The folding arms of a toy quadcopter must click into place at both ends of their swing and turn smoothly between. This piece lies under an arm's hinge knuckle and turns with it. Datum: hinge axis, knuckle's underside z 0, x along the arm, mm.
- Post through the middle: ∅6.8, with a 0.3 bevel at its root.
- Knuckle: ∅14.4; a sleeve ∅8.8 round the post reaches down to z 0 all round; outside it, a channel 9.2 wide opens downward toward +x, and on the −x side the underside is relieved by 0.7.
- Fixed track below: z −1.4, with a groove 0.55 deep and 1.8 wide at radius 6.4. A cam in it, near each end of travel, rises to the track's level with 60° flanks.
- The rotor twists the arm with up to 9 mN·m, which must not move it past a cam. A child's hand must.
- 400,000 a year.

One moulding can be washer, spring and catch if the plastic is springy and slides well, so I choose acetal. The ring fills the 1.4 mm gap and carries the arm.

A slot 1.0 mm wide runs over 170° at 5.1 mm radius. It frees a strip of rim 1.6 mm wide, held at both ends, with a tooth 0.5 mm deep at its middle. I estimate the strip's stiffness at 10 N/mm, to be tested. Passing a cam lifts it 0.5 mm into the knuckle's relief, so it pushes back with 5 N. On a 60° flank at 6.4 mm radius that is 5 × 1.73 × 6.4 = 55 mN·m before friction. The rotor's 9 mN·m can't overcome it, and a hand on the end of the arm easily can.

A bar 9.16 mm wide stands up into the knuckle's channel and makes the ring turn with the arm. Its bevelled top corners lead it in. The bore is bevelled below to clear the root of the post.

CAD program (FreeCAD, mm):

```python
"""Detent ring. Thrust washer under a knuckle. A slot frees half of its rim as a spring of 10 N/mm, whose tooth takes about 70 mN m to pass a cam."""

from math import cos, radians, sin, tan

import FreeCAD as App
import Part
from FreeCAD import Vector

THIN = 1.0
BEAM_W = 11.2
KNUCKLE_D = 14.4
POST_D = 6.8
RING_T, RING_SPAN, BUMP, BUMP_R = 1.4, 85, 0.5, 6.4  # detent
FLANK = 60


def across(profile, half):
    """A side profile (y, z) extruded to both sides."""
    points = [Vector(-half, y, z) for y, z in profile]
    return Part.Face(Part.makePolygon(points + points[:1])).extrude(Vector(2 * half, 0, 0))


def tooth(root, tip, wide):
    """The detent's tooth or cam, on the -x side of a hinge."""
    base = 0.2 + abs(tip - root) / tan(radians(FLANK))
    profile = [(-base, root), (-0.2, tip), (0.2, tip), (base, root)]
    return across(profile, wide / 2).translated(Vector(-BUMP_R, 0, 0))


def arc_slot(radius, span, width, z, height):
    """A round-ended slot along an arc, centred on the -x side."""
    a = radians(180 - span)
    start = Vector(radius * cos(a), radius * sin(a), z)
    out = Vector(cos(a), sin(a), 0) * (width / 2)
    cap = start + Vector(sin(a), -cos(a), 0) * (width / 2)
    p_out, p_in = start + out, start - out
    q_out, q_in, q_cap = [Vector(p.x, -p.y, z) for p in (p_out, p_in, cap)]
    wire = Part.Wire([
        Part.Arc(p_out, Vector(-radius - width / 2, 0, z), q_out).toShape(),
        Part.Arc(q_out, q_cap, q_in).toShape(),
        Part.Arc(q_in, Vector(-radius + width / 2, 0, z), p_in).toShape(),
        Part.Arc(p_in, cap, p_out).toShape(),
    ])
    return Part.Face(wire).extrude(Vector(0, 0, height))


bore, half = POST_D / 2 + 0.03, BEAM_W / 2 - THIN - 0.02
bottom = Vector(0, 0, -RING_T)

part = Part.makeCylinder(KNUCKLE_D / 2, RING_T, bottom)
part = part.cut(arc_slot(BUMP_R - 1.3, RING_SPAN, 1.0, -RING_T, RING_T))
part = part.cut(Part.makeCylinder(bore, RING_T, bottom))
part = part.cut(Part.makeCone(bore + 0.35, bore, 0.35, bottom))
part = part.fuse(tooth(-RING_T, -RING_T - BUMP, 1.4))
# the key fills the beam's channel, and leads it in
key = across([(half, 0), (half, 0.8), (half - 0.4, 1.3),
              (0.4 - half, 1.3), (-half, 0.8), (-half, 0)], 0.5)
part = part.fuse(key.translated(Vector(5, 0, 0)))

result = part.removeSplitter()
Part.show(result)
```
